Two pumps feed one shut-off valve on a panel-washing drone. This piece joins their water, holds the valve, and clamps the spray unit to a crossbar as the upper half of the clamp.

Datum: the crossbar's axis along x, y to the rear, z up.

- Crossbar: 25 mm diameter. The lower half spans x = −72 to 42, and its M4 screws come up at x = −56 and 26, y = ±17, reaching z = 9.
- Valve: a cartridge with an M16 × 1.5 thread. Its nose is 13 mm across and ends 24.2 mm below its seating face. Water enters its side 15 mm down and leaves at the tip; the nose must seal between the two.
- Hoses on G1/4 fittings: one pump's from −x, the other's from the rear, the outlet toward +x.
- 25 bar, 20 L/min of clean water, outdoors.
- 100 a year.

The piece is a clamp and a pressure block in one, with threads on five sides. At 100 a year I mill it from 6061-T6 and anodise it, with the fits masked.

A foot 114 × 46 mm carries a half bore for the crossbar. It stops 0.5 mm above the bar's axis, so the screws clamp the bar before the halves meet. The M4 threads are blind.

Above it stands a block 52 × 36 mm, up to z = 60. The valve's bore steps from 14.5 to 13 mm at 19 mm depth, and the nose seals in the narrower part. A sharp edge at that step could cut the nose's seal as the valve is screwed in, so the 13 mm bore has a lead-in at 20° to its axis, 14 mm across at the mouth and 1.4 mm deep. Its edges are rounded by about 0.2 mm in deburring, before the block is anodised. 3.8 mm of straight bore is left round the nose. Both inlets enter at z = 46, above that step, and the outlet leaves at z = 30, below it. Cross drillings are 8 mm.

The thinnest outer wall beside the valve's thread is 6 mm. At 25 bar that gives 2.5 × 8 / 6 = 3.3 MPa, so the threads and fittings set the size, not the pressure.

CAD program (FreeCAD, mm):

```python
"""Manifold. The upper half of the crossbar's clamp. Both pumps feed the room round the valve's cage; the outlet leaves under its nose."""

import math
import FreeCAD as App
import Part
from FreeCAD import Vector

PITCH = {2.5: 0.45, 3: 0.5, 4: 0.7, 5: 0.8, 6: 1, 8: 1.25}
PORT_D = 13.16
PORT_CORE = 11.8
PORT_DEEP = 9.2
CLAMP_GAP = 0.5
BAR_D = 25
HOUSING_X = (-72, 42)
HOUSING_Y = (-45, 22)
SPRAY_CLAMP = [(x, y) for x in (-56, 26) for y in (-17, 17)]
MANIFOLD_T, VALVE_X, VALVE_BLOCK, VALVE_TOP, INLET_Z, OUTLET_Z, VALVE_SEAT, GALLERY_D = 17, -22, (52, 36), 60, 46, 30, 41, 8
VALVE_THREAD = 16
VALVE_CORE = 14.5
VALVE_NOSE = 13
VALVE_STEP = 35.5
VALVE_LEAD_D, VALVE_LEAD_DEEP = 14, 1.4  # 20 degrees to the axis
X, Y, Z = Vector(1, 0, 0), Vector(0, 1, 0), Vector(0, 0, 1)


def rounded_box(length, width, height, corner, radius):
    """A box with its four upright edges rounded."""
    box = Part.makeBox(length, width, height, corner)
    upright = [e for e in box.Edges if e.BoundBox.ZLength > height / 2]
    return box.makeFillet(radius, upright)


def drill(shape, point, way, d, depth):
    """A blind hole from point; way is the outward normal of the drilled face."""
    return shape.cut(Part.makeCylinder(d / 2, depth, point, way * -1))


def tap(shape, point, way, d, depth):
    """A blind thread, with the core hole three pitches deeper."""
    pitch = PITCH[d]
    shape = drill(shape, point, way, d, depth)
    return drill(shape, point, way, round(d - pitch, 1), depth + 3 * pitch)


MANIFOLD_PORTS = [
    (Vector(VALVE_X - VALVE_BLOCK[0] / 2, 0, INLET_Z), X * -1),
    (Vector(VALVE_X, HOUSING_Y[1], INLET_Z), Y),
    (Vector(VALVE_X + VALVE_BLOCK[0] / 2, 0, OUTLET_Z), X),
]

length = HOUSING_X[1] - HOUSING_X[0]
width = 2 * HOUSING_Y[1] + 2
base = rounded_box(length, width, MANIFOLD_T - CLAMP_GAP, Vector(HOUSING_X[0], -width / 2, CLAMP_GAP), 4)
tower = rounded_box(
    VALVE_BLOCK[0], VALVE_BLOCK[1], VALVE_TOP - MANIFOLD_T,
    Vector(VALVE_X - VALVE_BLOCK[0] / 2, HOUSING_Y[1] - VALVE_BLOCK[1], MANIFOLD_T), 4,
)
block = base.fuse(tower).removeSplitter()

block = block.cut(Part.makeCylinder(BAR_D / 2, length + 2, Vector(HOUSING_X[0] - 1, 0, 0), X))
for x, y in SPRAY_CLAMP:
    block = tap(block, Vector(x, y, CLAMP_GAP), Z * -1, 4, 11)

valve = Vector(VALVE_X, 0, VALVE_TOP)
block = drill(block, valve, Z, VALVE_THREAD, 9.5)
block = drill(block, valve, Z, VALVE_CORE, VALVE_TOP - VALVE_SEAT)
block = drill(block, valve, Z, VALVE_NOSE, VALVE_TOP - VALVE_STEP)
block = drill(block, valve, Z, GALLERY_D, VALVE_TOP - OUTLET_Z)
# leads the nose's seal into its bore; deburring rounds the edges
block = block.cut(Part.makeCone(VALVE_NOSE / 2, VALVE_LEAD_D / 2, VALVE_LEAD_DEEP, Vector(VALVE_X, 0, VALVE_SEAT - VALVE_LEAD_DEEP)))

for point, way in MANIFOLD_PORTS:
    block = drill(block, point, way, PORT_D, PORT_DEEP)
    block = drill(block, point, way, PORT_CORE, PORT_DEEP + 3.3)
    block = drill(block, point, way, GALLERY_D, math.hypot(point.x - VALVE_X, point.y))

result = block
Part.show(result)
```
